- Turns the thumb of a prosthetic hand and must hold it when the motor is off.
- Mates with a bronze wheel: 22 teeth, module 0.7, 20° pressure angle, throated for a single-start, right-handed worm at 11.75 mm centre distance.
- Datum: the mesh's centre, along the worm's axis.
- Driven by a 3 mm D-shaft, its flat 1 mm from the axis. The motor's face is at +9.6 mm and the shaft reaches back to -0.4 mm. The motor can't take thrust.
- Two bronze bearings with 5 mm bores have thrust faces at ±4.35 mm; the one on the motor's side ends at +7 mm.
- It goes in through a 9.8 mm bore.
- Wheel torque up to 1.5 N m, then a clutch slips. About 260 rpm, greased.
- 50 a year.

The wheel's pitch diameter is 22 x 0.7 = 15.4 mm, so the worm's is 2 x 11.75 - 15.4 = 8.1 mm. One start gives a lead angle of 4.9°, which locks while friction stays above about 0.08.

At 1.5 N m the thrust is 1.5 / 0.0077 = 195 N. Shoulders 6.2 mm across, less their undercuts, take it on the bearings at about 21 MPa. They are 8.6 mm apart, which leaves 0.05 mm of float at each end.

I turn it from 420 stainless, chase the thread, then harden it, grind journals and shoulders, and polish the flanks, since rough flanks would wear the bronze.

Grinding can't leave the corners between journals and shoulders sharp. Even a 0.1 mm radius would meet the bearings' edges 0.04 mm before the shoulders do, and take most of the float. So each corner has an undercut that reaches 0.1 mm into the journal and the shoulder, and 0.1 mm along each. It is turned before hardening, with a tool fed in at 45°, and clears a grinding wheel whose corner is dressed to 0.1 mm.

- **Crests 9.5 mm across**, so it passes the 9.8 mm bore. The collars are just under the thread's root, so the tool runs out freely.
- **Journals 4.96 mm**, for the 5 mm bearings.
- **D-bore with 0.04 mm of play on each side.** The worm slides on the shaft, so the motor feels only torque.

CAD program (build123d, mm):

```python
"""Worm. Single start, right-handed, along z; its groove passes z = 0 on the +x side."""

import math
from build123d import *

SHAFT = 3  # the motor's shaft
LEAD_IN = 0.3
MODULE = 0.7
WORM_PITCH_D = 8.1
PRESSURE_ANGLE = 20
BACKLASH = 0.1
LEAD = math.pi * MODULE  # 4.9 degrees, so it locks itself
WORM_D, WORM_ROOT = WORM_PITCH_D + 2 * MODULE, WORM_PITCH_D - 2.5 * MODULE
WORM_THREAD, WORM_SHOULDER, WORM_END = 3.3, 4.3, 7  # each way from the mesh
JOURNAL = 5
JOURNAL_PLAY = 0.04
WORM_COLLAR = 6.2
WORM_UNDERCUT = 0.1  # into the ground journal and shoulder, and along each, for the corner of the grinding wheel
WORM_BORE, WORM_KEY_START, WORM_KEY_PLAY = 3.2, 2.5, 0.04  # a broached D slides on the motor's shaft, so that the motor feels torque only
MOTOR_SHAFT_FLAT = 1
ADD = Mode.ADD
CUT = Mode.SUBTRACT
HERE = Location()
ALONG = {"x": Rot(0, 90, 0), "y": Rot(-90, 0, 0), "z": HERE, "-x": Rot(0, -90, 0), "-y": Rot(90, 0, 0), "-z": Rot(180, 0, 0)}


def both(half):
    return (-half, half)


def spot(axis, centre, level):
    """A place on an axis; the centre is given in the other two coordinates, and local z points along the axis."""
    u, v = centre
    return Pos({"x": (level, u, v), "y": (u, level, v), "z": (u, v, level)}[axis[-1]]) * ALONG[axis]


def barrel(axis, centres, d, span, mode=ADD, at=HERE):
    with Locations(*[at * spot(axis, c, min(span)) for c in centres]):
        Cylinder(d / 2, abs(span[1] - span[0]), align=(Align.CENTER, Align.CENTER, Align.MIN), mode=mode)


def prism(axis, sketch, span, mode=ADD, at=HERE):
    plane = {"x": Plane.YZ.offset(min(span)), "y": Plane.XZ.offset(-max(span)), "z": Plane.XY.offset(min(span))}[axis]
    plane = Plane(at * plane.location)
    extrude(plane * sketch, amount=abs(span[1] - span[0]), dir=plane.z_dir, mode=mode)


def lead_in(axis, centres, d, level, at=HERE):
    """Chamfers the mouths of bores; the axis points into them."""
    with Locations(*[at * spot(axis, c, level) * Pos(0, 0, -0.2) for c in centres]):
        Cone(d / 2 + LEAD_IN + 0.2, d / 2 - 0.2, LEAD_IN + 0.4, align=(Align.CENTER, Align.CENTER, Align.MIN), mode=CUT)


def turned(points, mode=ADD, at=HERE):
    """A half section of (radius, z), revolved about z."""
    plane = Plane(at * Plane.XZ.location)
    revolve(plane * outline(points), Axis(plane.origin, plane.y_dir), mode=mode)


def tangents(circles):
    """Runs anticlockwise round corners (u, v) and circles (u, v, r), hollow where r < 0. For each: centre, r, the headings in and out."""
    circles = [(*c, 0)[:3] for c in circles]
    headings = [math.atan2(b[1] - a[1], b[0] - a[0]) + math.asin(max(-1, min(1, (a[2] - b[2]) / math.dist(a[:2], b[:2])))) for a, b in zip(circles, circles[1:] + circles[:1])]
    return [(c[:2], c[2], into, into + ((out - into) % math.tau if c[2] >= 0 else -((into - out) % math.tau))) for c, into, out in zip(circles, headings[-1:] + headings, headings)]


def outline(circles):
    """The face inside such a run of lines and arcs."""
    arcs = [[Vector(u + r * math.sin(t), v - r * math.cos(t)) for t in (into, (into + out) / 2, out)] for (u, v), r, into, out in tangents(circles)]
    edges = []
    for (a, middle, b), following in zip(arcs, arcs[1:] + arcs[:1]):
        if (b - a).length > 1e-5:
            edges.append(Edge.make_three_point_arc(a, middle, b))
        if (following[0] - b).length > 1e-5:
            edges.append(Edge.make_line(b, following[0]))
    return Face(Wire(edges))


def disc(centre, r):
    return Pos(*centre) * Face(Wire.make_circle(r))


def oblong(u, v, width, height, r):
    return [(u + a * (width / 2 - r), v + b * (height / 2 - r), r) for a, b in ((-1, -1), (1, -1), (1, 1), (-1, 1))]


def spanned(u, v, r):
    return oblong(sum(u) / 2, sum(v) / 2, u[1] - u[0], v[1] - v[0], r)


def worm_blank(stock=0):
    """Half of it, from an end to the crests; the journal and its shoulder are ground, and the undercut between them is turned at 45 degrees."""
    ground = (JOURNAL - JOURNAL_PLAY) / 2
    journal, shoulder = ground + stock, WORM_SHOULDER + stock / 2
    undercut = [(journal, WORM_SHOULDER + WORM_UNDERCUT + stock), (ground - WORM_UNDERCUT, WORM_SHOULDER), (ground, WORM_SHOULDER - WORM_UNDERCUT), (ground + WORM_UNDERCUT + stock / 2, shoulder)]
    return [(journal - LEAD_IN, WORM_END), (journal, WORM_END - LEAD_IN), *undercut, (WORM_COLLAR / 2, shoulder), (WORM_D / 2, WORM_THREAD)]


WORM_GROOVE = LEAD / 2 + BACKLASH / 2 - (WORM_PITCH_D - WORM_ROOT) * math.tan(math.radians(PRESSURE_ANGLE))  # at the root

depth, half = (WORM_D - WORM_ROOT) / 2 + 0.2, [(0, WORM_END), *worm_blank()]
flare = depth * math.tan(math.radians(PRESSURE_ANGLE))
gap = Plane.XZ * outline([(WORM_ROOT / 2, -WORM_GROOVE / 2), (WORM_ROOT / 2 + depth, -WORM_GROOVE / 2 - flare), (WORM_ROOT / 2 + depth, WORM_GROOVE / 2 + flare), (WORM_ROOT / 2, WORM_GROOVE / 2)])
turn = Solid.sweep(gap, Wire([Edge.make_helix(LEAD, LEAD, WORM_PITCH_D / 2)]), is_frenet=True)
with BuildPart() as worm:
    turned([(r, -z) for r, z in half] + half[::-1], ADD, Rot(0, 0, 135))
    for k in range(-3, 3):
        add(Pos(0, 0, k * LEAD) * turn, mode=CUT)
    barrel("z", [(0, 0)], WORM_BORE, (-WORM_END, WORM_KEY_START), CUT)
    prism("z", disc((0, 0), SHAFT / 2 + WORM_KEY_PLAY) & outline(spanned((-MOTOR_SHAFT_FLAT - WORM_KEY_PLAY, 5), both(5), 0)), (0, WORM_END), CUT)
    lead_in("-z", [(0, 0)], SHAFT, WORM_END)

result = worm.part
```
